- Job: outer face of the lower half of an exoskeleton's shin link. Two identical plates sandwich the half, which slides along an upper half to set leg length.
- Datum: ankle axis; x to the rear, distances upward. The link is 64 mm wide.
- Ankle fitting: M5 screws at (−20, 34), (20, 34), (0, 44).
- 4 mm assembly dowels at (−12, 45), (24, 45), (16, 195), (24, 357).
- M6 length clamp at (−8, 170); its sleeve nut has an 8 mm knurled barrel that must not turn.
- The upper half's plate lies in the same layer. At the shortest setting its front strip, x = −16.2 to −32, ends 67 mm above the axis. Its edge then slopes from (−16.2, 212) to (15.8, 248).
- Load: 128 N m of in-plane bending 60 mm above the axis, at every step, shared by the pair.
- Either face may touch hands or clothing.
- 8 a year.

The plate must be strong in its own plane, yet leave half the layer to its sliding partner. I cut it from 1.5 mm 7075 sheet by laser, then ream and chamfer it on the mill.

It starts at the full 64 mm, narrows to 47.8 mm between 46 and 60 mm above the axis, and to a 15.8 mm strip between 208 and 244 mm. The second slope runs parallel to the partner's edge, 3 mm from it at the shortest setting, where the corner blends just meet. Bending repeats at every step, so both inside corners have a 25 mm radius. Just past the first one the pair has a section modulus of 2 × 1.5 × 47.8² / 6 = 1,142 mm³, which gives 112 MPa.

The clamp hole is 7.98 mm, so the nut's knurl bites. Dowel holes are 4.1 mm, to leave room for glue. Both faces have a 0.3 mm chamfer round the outline, so one plate serves either side.

CAD program (CadQuery, mm):

```python
"""Shank lower plate, drawn upside down: the origin is on the ankle axis, x leads to the rear and -y up the shin."""

import cadquery as cq

CLEAR = {3: 3.4, 4: 4.5, 5: 5.5, 6: 6.6, 8: 8.4}
DOWEL_GLUED = 4.1
PRESS_FIT = 0.02  # a hole is reamed this much under what is pressed into it
SHEET = 1.5
SLIDE_GAP = 0.2  # each side of the line on which two halves meet
TIP_R = 3
SHOULDER_SLOPE = 14
STEP_SLOPE = 36
PLATE_BLEND = 25
EDGE_BREAK = 0.3  # round an outer plate, on both faces, since either may lie toward hand and leg
SHANK_W, LOWER_CLAMP = 64, 170
SHOULDER, STEP, TIP = 60, 226, 367
FITTING_DOWELS = [(-12, -45), (24, -45)]
DOWELS = [*FITTING_DOWELS, (16, -195), (24, -357)]
SHANK_END = 26
NUT_BARREL = 8
FITTING_SCREWS = [(-20, 34), (20, 34), (0, 44)]


def outline(*points):
    """A sheet cut to corners (x, y) or (x, y, radius)."""
    sheet = cq.Workplane("XY").polyline([p[:2] for p in points]).close().extrude(SHEET)
    for x, y, *radius in points:
        if radius:
            corner = cq.selectors.NearestToPointSelector((x, y, SHEET / 2))
            sheet = sheet.edges("|Z").edges(corner).fillet(radius[0])
    return sheet


def discs(diameter, places):
    return cq.Workplane("XY").pushPoints(places).circle(diameter / 2).extrude(SHEET)


FITTING_HOLES = [(x, -y) for x, y in FITTING_SCREWS]
CLAMP_SCREW = (-SHANK_W / 8, -LOWER_CLAMP)

edge, quarter = SHANK_W / 2, SHANK_W / 4

# Below its shoulder the plate takes three quarters of the width, then one quarter.
shape = outline(
    (edge, -SHANK_END),
    (-edge, -SHANK_END),
    (-edge, SHOULDER_SLOPE - SHOULDER, TIP_R),
    (SLIDE_GAP - quarter, -SHOULDER, PLATE_BLEND),
    (SLIDE_GAP - quarter, STEP_SLOPE / 2 - STEP, TIP_R),
    (quarter + SLIDE_GAP, -STEP_SLOPE / 2 - STEP, PLATE_BLEND),
    (quarter + SLIDE_GAP, -TIP, TIP_R),
    (edge, -TIP, TIP_R),
)

# All edges of its shape are chamfered; the openings lie under heads or hold glued dowels, and stay square.
result = (
    shape.faces("|Z").edges().chamfer(EDGE_BREAK)
    .cut(discs(DOWEL_GLUED, DOWELS))
    .cut(discs(NUT_BARREL - PRESS_FIT, [CLAMP_SCREW]))
    .cut(discs(CLEAR[5], FITTING_HOLES))
)
```
